- Insulates the wires of two coils, one from each neighbouring tooth, from the earthed steel of a servo motor's stator slot; the drive's bus is at about 540 V.
- Slot, from the motor's axis and the slot's centreline: flat floor at 73, about 24.6 wide. The sides run parallel to the neighbouring teeth's axes (15 degrees either way), 7 from them. The inner shoes lie 53.5 along those axes, with a mouth 3.5 wide between them. Corners R0.75.
- Stack length 100. An insulating bed 3 thick lies on each end, and the wire bends over it.
- It goes in endwise before winding. Wire then enters through the mouth. After winding, a plastic wedge is pushed in endwise: its head lies on both lips and shuts the mouth, and its web parts the two coils. Then all is varnished.
- Twelve per motor, 36,000 a year.

Every tenth of a millimetre here takes room from copper, so the liner is polyester film only 0.25 mm thick. It is cut flat and folded hot over a form, with four folds between floor, two sides and two lips.

The lips turn in over the tooth shoes for 5.5 mm, up to the edge of the slot's mouth. Without them the innermost wires would face bare steel. The mouth itself stays open for the wire, until the wedge shuts it and covers the lips' edges.

At 106 mm it stands 3 mm out of the stack at each end, level with the insulating beds. That is the creepage distance from wire to steel; the first turns lay the ends over the beds' edges. The outside follows the slot closely, so the coils trap the liner, and the varnish then bonds it.

The model, in FreeCAD:

```python
"""Slot liner. The first turns lay its ends over the beds' rounded edges; they are drawn straight, as they go in"""

from math import cos, radians, sin

import FreeCAD as App
import Part
from FreeCAD import Vector

STACK_L = 100
SLOTS = 12
TOOTH_W = 14
TOOTH_TIP = 53.5
SLOT_FLOOR = 73
SLOT_R = 0.75
LINER_T, LINER_END, LINER_LIP = 0.25, 3, 5.5  # the lips cover the tooth's shoe up to the slot's mouth


def polar(r, angle):
    return r * cos(radians(angle)), r * sin(radians(angle))


def prism(points, length):
    """A polygon on the XY plane, extruded upwards."""
    corners = [Vector(x, y, 0) for x, y in points]
    return Part.Face(Part.makePolygon(corners + corners[:1])).extrude(Vector(0, 0, length))


HALF_SLOT = 180 / SLOTS


def beside_tooth(along, across):
    """A point given from a tooth's axis, in the frame of the slot that lies on +x."""
    c, s = polar(1, HALF_SLOT)
    return along * c + across * s, along * s - across * c


def slot_points(inset=0):
    """The slot's corners, with every wall moved inwards by inset."""
    c, s = polar(1, HALF_SLOT)
    tip, across, floor = TOOTH_TIP + inset, TOOTH_W / 2 + inset, SLOT_FLOOR - inset
    side = [beside_tooth(tip, across), beside_tooth((floor - s * across) / c, across)]
    return [(tip / c, 0), *[(x, -y) for x, y in side], *side[::-1]]


def slot_prism(length, inset=0):
    """The slot's space, rounded at all corners but the one in the middle of its mouth."""
    body = prism(slot_points(inset), length)
    corners = [e for e in body.Edges if e.BoundBox.ZLength > length / 2 and abs(e.CenterOfMass.y) > 1]
    return body.makeFillet(SLOT_R - inset, corners)


LINER_L = STACK_L + 2 * LINER_END

lips = [beside_tooth(TOOTH_TIP + d, TOOTH_W / 2 + LINER_LIP) for d in (-1, 1)]
mouth = prism([*[(x, -y) for x, y in lips], (TOOTH_TIP + LINER_LIP, 0), *lips[::-1]], LINER_L)

liner = slot_prism(LINER_L).cut(slot_prism(LINER_L, LINER_T)).cut(mouth)

result = liner.removeSplitter()
Part.show(result)
```
